One hand knob serves six adjustments on a surgical microscope and its stand: four brakes, the arm's balance and the head's tilt.
- Each spindle ends in a spigot 7.95 mm in diameter and 20 mm long, beyond a shoulder.
- A 3 mm cross hole lies 13 mm from the shoulder; a spring pin 40 mm long goes through knob and spigot.
- Hand torque up to 3 N m, either way, with gloves on.
- The pin's ends must not be felt.
- The spindle must not show at the free end, and no liquid may enter there.
- Wiped daily with disinfectant.
- 1,200 a year.

Gloved fingers need a form to hold, and daily wiping rules out a finish that wears. Black acetal is coloured right through and resists the cleaning, so it is turned and bored from bar, then fluted on the mill.

The grip is 44 mm across. That leaves the 40 mm pin 2 mm below the surface at each end. Eight flutes, cut 2 mm deep with a 12 mm cutter, stop gloves from slipping; they are turned by half a pitch, so the pin hole comes out on a land. At 3 N m the pin presses on the plastic with about 3 MPa.

The bore is 8 mm wide and 21 mm deep, so the hub bears on the shoulder before the spigot bottoms, and 9 mm of solid acetal closes the top. Below the grip the knob narrows to a 26 mm hub, which leaves room for fingertips behind it. The top edge is rounded to 7 mm.

The model, in FreeCAD:

```python
"""Knob."""

import math
import FreeCAD as App
import Part
from FreeCAD import Vector

KNOB_D = 44
KNOB_HIGH = 30
KNOB_FLUTES = 8
KNOB_BORE = 8
KNOB_SPIGOT = 20
KNOB_PIN = 3
KNOB_PIN_Z = 13
UP = Vector(0, 0, 1)
PX = Vector(1, 0, 0)


def line(start, end):
    return Part.LineSegment(start, end).toShape()


def arc(centre, radius, first, last):
    """An arc in the XZ plane, with its angles in radians from +x."""
    spots = [centre + Vector(math.cos(a), 0, math.sin(a)) * radius for a in (first, (first + last) / 2, last)]
    return Part.Arc(*spots).toShape(), spots[0], spots[2]


# The lower round runs from the cone into the grip, the upper one from the grip into the top
turn = math.atan2(KNOB_D / 2 - 13, 11 - 3)
low_round, low_start, low_end = arc(Vector(KNOB_D / 2 - 4, 0, 11 + 4 * math.tan(turn / 2)), 4, -turn, 0)
top_round, top_start, top_end = arc(Vector(KNOB_D / 2 - 7, 0, KNOB_HIGH - 7), 7, 0, math.pi / 2)

bore_foot = Vector(KNOB_BORE / 2, 0, 0)
hub_foot = Vector(13, 0, 0)
hub_top = Vector(13, 0, 3)
top_centre = Vector(0, 0, KNOB_HIGH)
bore_centre = Vector(0, 0, KNOB_SPIGOT + 1)
bore_top = Vector(KNOB_BORE / 2, 0, KNOB_SPIGOT + 1)

profile = Part.Wire([
    line(bore_foot, hub_foot),
    line(hub_foot, hub_top),
    line(hub_top, low_start),
    low_round,
    line(low_end, top_start),
    top_round,
    line(top_end, top_centre),
    line(top_centre, bore_centre),
    line(bore_centre, bore_top),
    line(bore_top, bore_foot),
])
knob = Part.Face(profile).revolve(Vector(0, 0, 0), UP, 360)
# Turn the seam into a flute, so that it does not split the grip
knob.rotate(Vector(0, 0, 0), UP, 1.5 * 360 / KNOB_FLUTES)

flute = Part.makeCylinder(12 / 2, KNOB_HIGH, Vector(KNOB_D / 2 + 4, 0, 0))
flutes = [flute.rotated(Vector(0, 0, 0), UP, (k + 0.5) * 360 / KNOB_FLUTES) for k in range(KNOB_FLUTES)]
pin = Part.makeCylinder(KNOB_PIN / 2, 2 * KNOB_D, Vector(-KNOB_D, 0, KNOB_PIN_Z), PX)

result = knob.cut(flutes).cut(pin)
Part.show(result)
```
